Connector body for two stacked SFP ports, four to a cage: 400,000 a year.

Datum (mm): x from the cage's rear, y from the column's middle, z from the cage's top.

- Room: x from 0.25, z from 0.25, y = ±7.0. Board at z = 25.45, with plain 1.9 holes at (x, y) = (2.15, -5.5), (9.65, 5.5).
- Wall windows 4 x 2.2 at (x, z) = (6.9, 7.9), (12.9, 4) at -y; (12.9, 7.9), (6.9, 4) at +y.
- Ten contact wafers at 0.8 pitch enter from behind, up to x = 11.6. Top edges alternate between z = 1.2 and 1.8, keys (2.2 high) between z = 10.9 and 14.3. Latch barbs at x = 2.5.
- Cards 1.0 thick at z = 6.3 and 18.9, edge at x = 18.95. Contacts 0.2 thick on both faces, rows offset 0.4.
- Module ends stop at x = 15.75. Ejector springs, 10.4 x 2.85, sit at z = 2.55 and 22.65, backs at x = 12.2.
- Air passes rearward between z = 9.45 and 15.75.
- Loads: 40 N a module; 800 N toward the board at seating.
- UL 94 V-0.

Wafers enter from behind and cards from the front, so the mould opens along x, with 0.55° of draft. Slides form the sides, pegs and roof window. PBT with 30% glass, V-0 grade, is stiff enough for the seating load.

Two noses carry the card slots, 9.4 x 1.25 at the floor and 6 deep, with a 0.35 funnel. Each contact has its own groove, 0.15 deeper over the tips, so a card levered aside meets the slot's wall first.

Behind the noses, every wafer has its own keyed slot, and rails 0.6 high carry every second one, so their thicknesses don't add up. Undrafted lands hold the stack in line next to the board.

Bosses 0.1 smaller a side than the windows fix the body in the cage. Two 1.8 pegs locate it on the board, and 0.25 ribs stand on it. Side ducts 1.65 deep let the air past, and pockets 3 high take the springs.

The model, in build123d:

```python
"""Housing."""

from math import dist, radians, tan
from build123d import *

T, BEND_R = 0.25, 0.3
PORT_W, PORT_H, PORT_L = 14, 8.95, 48.8
LENGTH, HEIGHT = 63.25, 25.2
PLAY, FIT = 0.05, 0.1  # a side: between faces that locate, and round what only has to go in
MID_Z = HEIGHT / 2
BACK_X = LENGTH - PORT_L
PLENUM_L = 0.8
PLENUM_Z = (6.5, 21.5)
WINDOW_L, WINDOW_H = 4, 2.2
WINDOW_X, WINDOW_Z = (6.9, 12.9), (7.9, 4)
WINDOWS = {side: list(zip(WINDOW_X[::-side], WINDOW_Z)) for side in (-1, 1)}
DECK = MID_Z - T - PORT_H  # from the middle to a port
DRAFT = 0.55
HOUSING_X, HOUSING_W = T + PLAY, PORT_W - 2 * PLAY
PEGS, PEG_D, PEG_L, PEG_TIP, PEG_ROOT_R = [(2.15, -5.5), (9.65, 5.5)], 1.8, 3.2, 0.9, 0.2
CHANNELS, CHANNEL_Y, CHANNEL_Z = [(3.7, 7.5), (11.3, BACK_X)], 5.3, 10.5
LEDGE_Z, LEDGE_H = HEIGHT - 0.5, 4.5  # in the front channels, beside the kick-out spring
REBATES, REBATE_Y, REBATE_H = [(HOUSING_X, 3.7, 1), (7.5, 11.3, -1)], 6.15, 0.3
RIB_Y, RIB_L, RIB_W, RIB_H = 3.2, 1.6, 0.4, T
CARD_H = 2.9  # from a port's face nearest MID_Z to a slot's middle: a card's 2.75 and a share of the module's play
CARD_Z = [MID_Z - DECK - CARD_H, MID_Z + DECK + CARD_H]
NOSE_X, NOSE_W, NOSE_IN, NOSE_OUT = 24.4, 11.2, 2.7, 2.25
SLOT_W, SLOT_H, SLOT_L, FUNNEL = 9.4, 1.25, 6, 0.35  # at the slot's floor; draft opens it by 0.1
GROOVE_W, GROOVE_H, LEAD_W, LEAD_L, LEAD_ANGLE = 0.34, 1.35, 0.58, 0.45, 15
TIP_ROOM, TIP_L = 0.15, 3  # the grooves are deeper over the beams' tips, so that the slot's wall stops a card first
THROAT_W, THROAT_H, LAND_H = 8.4, 2.7, 2.5
WAFER_PITCH = 0.8
WAFER_X = 11.6
WAFER_Z = 1.2
WAFER_Y = [(i - 4.5) * WAFER_PITCH for i in range(10)]
STACK_W = len(WAFER_Y) * WAFER_PITCH
RAIL_H = 0.6  # every second wafer rides on a rail of the housing's roof, and the others between the rails
TONGUE_Z = (10.9, 14.3)
TONGUE_H = 2.2
TONGUE_LEAD = 0.2
BARB_WINDOW = (2.35, 4)
JOG = 0.2
SPRING_T = 0.3
SPRING_LINE = [(12.35, 5.05), (14.95, 5.05), (17.35, -1.1), (17.25, -1.8)]
SPRING_Z = [2.55, HEIGHT - 2.55]
POCKET_H, SEAT_Y = 3, 3.4
LOW = (Align.MIN, Align.CENTER, Align.MIN)
AHEAD = (Align.MIN, Align.CENTER, Align.CENTER)


def taper(depth):
    """What draft adds to a width over this depth."""
    return 2 * depth * tan(radians(DRAFT))


slot_end = NOSE_X - SLOT_L
grooves = [(y - way * JOG, z, way) for y in WAFER_Y for z in CARD_Z for way in (-1, 1)]
slots = [(y, TONGUE_Z[i % 2]) for i, y in enumerate(WAFER_Y)]
with BuildPart() as housing:
    with Locations((HOUSING_X, 0, T)):
        Box(BACK_X - HOUSING_X, HOUSING_W, HEIGHT - T, align=LOW)
    chamfer(housing.edges().filter_by(Axis.X).group_by(Axis.Z)[0], BEND_R)
    with BuildSketch(Plane.YZ.offset(BACK_X)):
        with Locations([(0, z + way * (NOSE_IN - NOSE_OUT) / 2) for z, way in zip(CARD_Z, (1, -1))]):
            Rectangle(NOSE_W, NOSE_IN + NOSE_OUT)
    extrude(amount=NOSE_X - BACK_X, taper=DRAFT)
    # room for the wafers, with undrafted lands that hold them in line at their tails
    depth = WAFER_X - HOUSING_X
    with BuildSketch(Plane.YZ.offset(HOUSING_X)):
        with Locations((0, HEIGHT - LAND_H)):
            Rectangle(STACK_W + taper(depth), HEIGHT - LAND_H - WAFER_Z + taper(depth) / 2, align=(Align.CENTER, Align.MAX))
    extrude(amount=depth, taper=DRAFT, mode=Mode.SUBTRACT)
    with Locations((HOUSING_X, 0, MID_Z)):
        Box(depth, STACK_W, HEIGHT, align=LOW, mode=Mode.SUBTRACT)
    # rails and slots that place each wafer, a window for their barbs, throats for the beams
    with BuildSketch(Plane.YZ.offset(WAFER_X)):
        with Locations([(y, WAFER_Z) for y in WAFER_Y[1::2]]):
            Rectangle(WAFER_PITCH, 2 * RAIL_H)
    extrude(amount=dist((0, 0), (depth, taper(depth) / 2)), dir=(-depth, 0, -taper(depth) / 2))
    with BuildSketch(Plane.YZ.offset(WAFER_X)):
        with Locations(slots):
            Rectangle(WAFER_PITCH, TONGUE_H + 2 * PLAY)
    extrude(amount=BACK_X - WAFER_X, mode=Mode.SUBTRACT)
    with BuildSketch(Plane.YZ.offset(WAFER_X)):
        with Locations(slots):
            Rectangle(WAFER_PITCH + 2 * TONGUE_LEAD, TONGUE_H + 2 * PLAY + 2 * TONGUE_LEAD)
    extrude(amount=TONGUE_LEAD, taper=45, mode=Mode.SUBTRACT)
    with Locations((BARB_WINDOW[0], 0, T)):
        Box(BARB_WINDOW[1] - BARB_WINDOW[0], STACK_W + taper(depth), WAFER_Z + RAIL_H, align=LOW, mode=Mode.SUBTRACT)
    depth = slot_end - HOUSING_X
    with BuildSketch(Plane.YZ.offset(HOUSING_X)):
        with Locations([(0, z) for z in CARD_Z]):
            Rectangle(THROAT_W + taper(depth), THROAT_H + taper(depth))
    extrude(amount=depth, taper=DRAFT, mode=Mode.SUBTRACT)
    # card slots with their contact grooves, lead-ins for the beams, and funnels for the cards
    mouth = Plane((NOSE_X, 0, 0), (0, 1, 0), (-1, 0, 0))
    with BuildSketch(mouth):
        with Locations([(0, -z) for z in CARD_Z]):
            Rectangle(SLOT_W + taper(SLOT_L), SLOT_H + taper(SLOT_L))
        with Locations([(y, -z - way * GROOVE_H / 2) for y, z, way in grooves]):
            Rectangle(GROOVE_W + taper(SLOT_L), GROOVE_H + taper(SLOT_L))
    extrude(amount=SLOT_L, taper=DRAFT, mode=Mode.SUBTRACT)
    with BuildSketch(mouth):
        with Locations([(y, -z - way * GROOVE_H) for y, z, way in grooves]):
            Rectangle(GROOVE_W + taper(TIP_L), 2 * TIP_ROOM + taper(SLOT_L))
    extrude(amount=TIP_L, taper=DRAFT, mode=Mode.SUBTRACT)
    with BuildSketch(Plane.YZ.offset(slot_end)):
        with Locations([(y, z + way * THROAT_H / 4) for y, z, way in grooves]):
            Rectangle(LEAD_W, THROAT_H / 2 - FIT)
    extrude(amount=LEAD_L, taper=LEAD_ANGLE, mode=Mode.SUBTRACT)
    with BuildSketch(mouth):
        with Locations([(0, -z) for z in CARD_Z]):
            Rectangle(SLOT_W + 2 * FUNNEL, SLOT_H + 2 * FUNNEL)
    extrude(amount=FUNNEL, taper=45, mode=Mode.SUBTRACT)
    # pockets for the kick-out springs, open between two seats so that a spring's back can bow
    for x, y in ((SPRING_LINE[0][0] - SPRING_T / 2, CHANNEL_Y), (WAFER_X, SEAT_Y)):
        with Locations([(x, 0, z) for z in SPRING_Z]):
            Box(BACK_X - x, 2 * y, POCKET_H, align=AHEAD, mode=Mode.SUBTRACT)
    # air ducts along the sides, and the room behind the housing
    with Locations([(HOUSING_X, side * HOUSING_W / 2, MID_Z) for side in (-1, 1)]):
        Box(BACK_X, HOUSING_W - 2 * CHANNEL_Y, 2 * (DECK - T), align=AHEAD, mode=Mode.SUBTRACT)
    with Locations((HOUSING_X, 0, PLENUM_Z[0])):
        Box(PLENUM_L, HOUSING_W, PLENUM_Z[1] - PLENUM_Z[0], align=LOW, mode=Mode.SUBTRACT)
    # side channels, rebates, and bosses for the walls' windows
    for start, end in CHANNELS:
        with Locations([(start, side * HOUSING_W / 2, CHANNEL_Z) for side in (-1, 1)]):
            Box(end - start, HOUSING_W - 2 * CHANNEL_Y, HEIGHT, align=LOW, mode=Mode.SUBTRACT)
    with Locations([(CHANNELS[1][0], side * (CHANNEL_Y + REBATE_Y) / 2, LEDGE_Z) for side in (-1, 1)]):
        Box(BACK_X - CHANNELS[1][0], REBATE_Y - CHANNEL_Y, LEDGE_H, align=(Align.MIN, Align.CENTER, Align.MAX))
    for start, end, side in REBATES:
        with Locations((start, side * HOUSING_W / 2, HEIGHT - REBATE_H)):
            Box(end - start, HOUSING_W - 2 * REBATE_Y, REBATE_H, align=LOW, mode=Mode.SUBTRACT)
    for side, windows in WINDOWS.items():
        for x, z in windows:
            start = x - WINDOW_L / 2 + FIT
            with Locations((start, side * HOUSING_W / 2, z)):
                Box(min(WINDOW_L - 2 * FIT, BACK_X - start), 2 * (T + PLAY), WINDOW_H - 2 * FIT, align=AHEAD)
    # toward the board: stand-off ribs, and pegs for holes of 1.9
    with Locations([(BACK_X - RIB_L, y, HEIGHT) for y in (-RIB_Y, RIB_Y)]):
        Box(RIB_L, RIB_W, RIB_H, align=LOW)
    with Locations([(x, y, HEIGHT) for x, y in PEGS]):
        Cylinder(PEG_D / 2, PEG_L, align=(Align.CENTER, Align.CENTER, Align.MIN))
    fillet(housing.edges().filter_by(GeomType.CIRCLE).filter_by_position(Axis.Z, HEIGHT - FIT, HEIGHT + FIT), PEG_ROOT_R)
    chamfer(housing.edges().group_by(Axis.Z)[-1], PEG_TIP, PEG_TIP / 2)
    fillet(housing.edges().group_by(Axis.Z)[-1], PEG_TIP / 2)

result = housing.part
```
